One antenna panel folds over another that is already folded, so its hinge axis stands high: 56.5 mm above the panel's face. Two hinges, 500 mm apart, carry it. The other one locates it; yours must let the panels grow differently by up to 180 K. We need one a year.

Datum: the hinge axis and its middle. The panel is 25 mm thick, has skins of aluminium 5052 like its neighbour, and starts 12 mm behind the axis. Two M5 screws come through it from its back, 45 mm behind the axis and 32 apart, and reach 10 mm past its face. The mating fork's cheeks begin at ±36.2 mm. A bush of 20.04 mm is pressed into your part, and carries a spring 54 mm long and 29 across, whose leg needs a seat. When open, a spring leaf with a window 17 mm wide, which lies from 5.5 to 12.5 mm behind the axis, must catch your part under the panel's back. The open angle must be adjustable there, against the fork's toe, whose face stands 3 mm in front of the axis.

The load is about 5 N·m, in vacuum.

Bore, seats and catch must agree with each other, so all are milled from one block of 7075-T6, with both cheeks reamed in one go.

The cheeks lie from 28 to 34 mm on each side. That leaves 2.2 mm to the fork each way, and 2.2/(500 x 23.8e-6) = 185 K between the panels. The 56 mm between them takes the spring. The foot's top lies 14.5 mm under the axis, where the spring's leg rests on it.

A toe reaches down past the panel's edge. Under it a barb, 3 mm high, catches the leaf. The barb is 10 mm wide, so the 17 mm window can shift 3.5 mm each way and still drop over it. An M5 thread through the toe takes a stop screw, which sets the open angle.

At 5 N·m the barb is pulled with about 60 N, so strength decides nothing. The foot is a solid 42 mm high and weighs about 0.5 kg; pocketing a single piece isn't worth the time.

CAD program (OpenSCAD, mm):

```openscad
// Tall floating lug.

$fn = 96;
eps = 0.01;

BOND = 0.05;
PANEL = 25;  // every sandwich
HINGE_SPRING = [3, 13];  // wire, radius
HINGE_H = 22;  // axis over the panel's face in the ordinary hinges; here it is TALL_H
TALL_H = 2 * HINGE_H + PANEL / 2;  // lets the left array panel fold over the right one
HINGE_GAP = 12;  // axis to the panel's edge
FOOT_TOP = HINGE_SPRING[1] + HINGE_SPRING[0] / 2;
FOOT_L = 62;
TOE_BACK = 3;
TOE_W = 24;
KNUCKLE_R = 14;
KNUCKLE_FLAT = 13;
KNUCKLE_FILLET = 6;
LUG_Y = [28, 36];
HINGE_FLOAT = 2;  // more end play each way in one of the two hinges between panels, which the Sun warms unequally
HINGE_SCREW = [45, 16];
SCREW_R = 2.5;
BUSH_D = 20;
BARB_L = 5;
BARB_W = 14;
BARB_H = 3;
STOP_UP = 9;

// Side view of a knuckle: x along the foot, y up.
module knuckle() {
    rise = KNUCKLE_R * sin(45);
    corner = -2 * rise - FOOT_TOP;  // where the 45 degree back meets the foot
    r = KNUCKLE_FILLET;
    steps = 12;

    difference() {
        union() {
            circle(KNUCKLE_R);
            polygon(concat(
                [[0, 0], [-rise, rise]],
                [for (i = [0 : steps])
                    let (a = -45 - 45 * i / steps)
                    [corner - r * tan(22.5) + r * cos(a), -FOOT_TOP + r + r * sin(a)]],
                [[-FOOT_L, -FOOT_TOP], [-FOOT_L, -HINGE_H], [-TOE_BACK, -HINGE_H], [-TOE_BACK, 0]]
            ));
        }
        translate([-TOE_BACK, -KNUCKLE_FLAT - KNUCKLE_R])
            square(KNUCKLE_R);
    }
}

// Foot, toe and two knuckles, lying toward -x.
module leaf(height, cheeks) {
    difference() {
        union() {
            translate([-FOOT_L, -cheeks[1], -height])
                cube([FOOT_L - TOE_BACK, 2 * cheeks[1], height - FOOT_TOP]);
            translate([-HINGE_GAP + BOND, -TOE_W / 2, -height - PANEL])
                cube([HINGE_GAP - TOE_BACK - BOND, TOE_W, PANEL + eps]);
            for (m = [0, 1])
                mirror([0, m, 0])
                    translate([0, -cheeks[0], 0])
                        rotate([90, 0, 0])
                            linear_extrude(cheeks[1] - cheeks[0])
                                knuckle();
        }
        for (s = [-1, 1])
            translate([-HINGE_SCREW[0], s * HINGE_SCREW[1], -height - eps])
                cylinder(r = SCREW_R, h = height - FOOT_TOP + 2 * eps);
    }
}

height = TALL_H;
end_play = HINGE_FLOAT;
cheeks = [LUG_Y[0], LUG_Y[1] - end_play];
bottom = -height - PANEL;

difference() {
    union() {
        leaf(height, cheeks);
        translate([-HINGE_GAP + BOND, -BARB_W / 2 + end_play, bottom - BARB_H])
            cube([BARB_L, BARB_W - 2 * end_play, BARB_H + eps]);
    }
    rotate([90, 0, 0])
        cylinder(d = BUSH_D, h = 2 * cheeks[1] + 2 * eps, center = true);
    translate([0, 0, bottom + STOP_UP])
        rotate([0, 90, 0])
            cylinder(r = SCREW_R, h = 4 * HINGE_GAP, center = true);
}
```
